A carburettor's round neck, 12.95 mm in diameter, is locked in its socket at any angle by two parts drawn together beside it. This is the one that receives the screw.
- It slides in a 6 mm cross hole, square to the neck's axis and 8.2 mm from it. The hole ends 10 mm from the mid-plane through the neck's axis.
- An M3 × 16 screw comes from the other side, and its tip ends 9.2 mm past the mid-plane.
- The screw pulls the part towards the mid-plane, which must press it on the neck.
- It may not turn with the screw, and must not dent the aluminium neck at one point.
- Oil, dust, strong vibration; 20,000 a year.

The part has to be nut, wedge and key at once. It is a threaded sleeve of free-cutting steel 11SMnPb30, made on an automatic lathe, milled, tumbled and blackened.

It is 5.95 mm across, for a sliding fit. A scallop of 13 mm diameter, milled across one side, matches the neck. It runs from the inner end to 3.9 mm from the mid-plane, so its face slopes, and pulling the sleeve inwards wedges it against the neck. The curved face spreads the load, and it also keys the sleeve, so the screw cannot turn it.

The inner end stops 2.2 mm short of the mid-plane, which leaves room to draw it up. The screw engages over 7 mm, more than twice its diameter. The outer end stands 0.5 mm out of the hole and has a 0.7 mm slot, with which a screwdriver turns the scallop to the neck before tightening.

The part in OpenSCAD (millimetres):

```openscad
// Pinch nut.

$fn = 96;

PLAY = 0.05;
NECK_D = 13;
PINCH_AT = [-8.2, 19.9];
PINCH_D = 6;
PINCH_Y = 10;
SLOT_W = 0.7;
SLOT_H = 0.8;
SLEEVE_R = (PINCH_D - PLAY) / 2;
SLEEVE_NOSE = 2.2;
NUT_END = PINCH_Y + 0.5;
eps = 0.01;

// A sleeve scalloped across one side, which keys it on the carburettor's neck.
module cotter(bore, end) {
    difference() {
        translate([0, 0, SLEEVE_NOSE])
            linear_extrude(end - SLEEVE_NOSE)
                difference() {
                    circle(r = SLEEVE_R);
                    circle(d = bore);
                }
        // neck
        translate([-PINCH_AT[0], 0, 0])
            rotate([90, 0, 0])
                cylinder(d = NECK_D, h = 2 * PINCH_D, center = true);
    }
}

module slot() {
    translate([-SLOT_W / 2, -PINCH_D / 2, NUT_END - SLOT_H])
        cube([SLOT_W, PINCH_D, SLOT_H + eps]);
}

difference() {
    cotter(3, NUT_END);
    slot();
}
```
